A survey drone stands on two skids, joined to its body by two arched legs, one ahead of the other. This part is one whole arch, and also the landing spring. Datum: the ground, on the aircraft's middle plane.

- Body: two clamps, 70 mm to each side, centred 298.7 mm up. Each is 14 mm long, with a 14.2 mm wide slot and rubber faces 6.6 mm apart, each to be squeezed by 0.2 mm. The arch must not be drilled there.
- Skids: tubes with their axes 304 mm to each side and 7.2 mm up. A bonded fitting starts 8.2 mm from that axis and needs 20 mm of the arch's end.
- Folded propellers hang 313 mm out, so the arch must stay inside.
- Level touchdown at 1 m/s with 6.5 kg: 1.6 J for each arch, without lasting bend. The feet may rise by 100 mm at most.
- 400 a year, outdoors.

The arch must bend far and come back, so it needs a strong, shallow section. I use flat 7075-T6 tube, 14 x 7 mm with a 0.6 mm wall, which fits the clamps as it is.

It is rolled in one plane. The top is straight for 176 mm, past both clamps. Arcs of 140 and 360 mm radius follow, then 15 mm of straight foot, 6° off upright. The tightest radius is 20 times the tube's depth. That still shortens the inner face by 2.5%, and its 10 mm flat of 0.6 mm wall can buckle from about 1.3%, so the tube must be filled with a low-melting bending alloy before it is rolled, and emptied afterwards. The foot's outside stays at 307 mm.

Each foot springs at about 1.4 N/mm. Taking up 0.8 J besides the standing weight, it peaks at 67 N and rises some 47 mm. At 234 mm from the clamp that gives 15.7 N m; on a section modulus of 49 mm³ the stress is 320 MPa, against a yield near 500. Black anodising protects the surface.

The part in OpenSCAD (millimetres):

```openscad
// Bow. The origin is the middle of its top, in the tube's centre, 298.7 mm above the ground; z points up.

$fn = 96;

BOW_T = 7;
BOW_W = 14;
BOW_WALL = 0.6;
BOW_CORNER = 2;
BOW_FLAT = 88;                        // half the straight top
BOW_BENDS = [[140, 41], [360, 43]];   // radius and angle
BOW_END = 15;                         // straight foot
BEND_STEP = 1;                        // degrees between the sections of a bend

// Sections [[x, z], angle] from point p on: the bends, then the end of the straight foot.
function bow_course(p, angle = 0, i = 0) =
    i == len(BOW_BENDS)
    ? [[p + BOW_END * [cos(angle), -sin(angle)], angle]]
    : let (
        r = BOW_BENDS[i][0],
        turn = BOW_BENDS[i][1],
        arc = [for (a = [BEND_STEP : BEND_STEP : turn])
            [p + r * [sin(angle + a) - sin(angle), cos(angle + a) - cos(angle)], angle + a]]
    )
    concat(arc, bow_course(arc[len(arc) - 1][0], angle + turn, i + 1));

function rounded_rectangle(w, h, r) = [
    for (q = [0 : 3], k = [0 : $fn / 4])
        let (
            a = 90 * q + 360 * k / $fn,
            sx = q == 0 || q == 3 ? 1 : -1,
            sy = q < 2 ? 1 : -1
        )
        [sx * (w / 2 - r) + r * cos(a), sy * (h / 2 - r) + r * sin(a)]
];

// A profile's points, set square to the course at section s.
function place(profile, s) = [
    for (p = profile)
        [s[0][0] + p[1] * sin(s[1]), p[0], s[0][1] + p[1] * cos(s[1])]
];

module bow() {
    half = concat([[[BOW_FLAT, 0], 0]], bow_course([BOW_FLAT, 0]));
    course = concat(
        [for (i = [len(half) - 1 : -1 : 0]) [[-half[i][0][0], half[i][0][1]], -half[i][1]]],
        half
    );
    outer = rounded_rectangle(BOW_W, BOW_T, BOW_CORNER);
    inner = rounded_rectangle(BOW_W - 2 * BOW_WALL, BOW_T - 2 * BOW_WALL, BOW_CORNER - BOW_WALL);

    // The skin runs along the outside and back through the bore.
    rings = concat(
        [for (s = course) place(outer, s)],
        [for (i = [len(course) - 1 : -1 : 0]) place(inner, course[i])]
    );
    m = len(rings);
    n = len(outer);
    polyhedron(
        points = [for (ring = rings, p = ring) p],
        faces = [
            for (i = [0 : m - 1], j = [0 : n - 1])
                let (i2 = (i + 1) % m, j2 = (j + 1) % n)
                [i * n + j, i2 * n + j, i2 * n + j2, i * n + j2]
        ],
        convexity = 6
    );
}

bow();
```
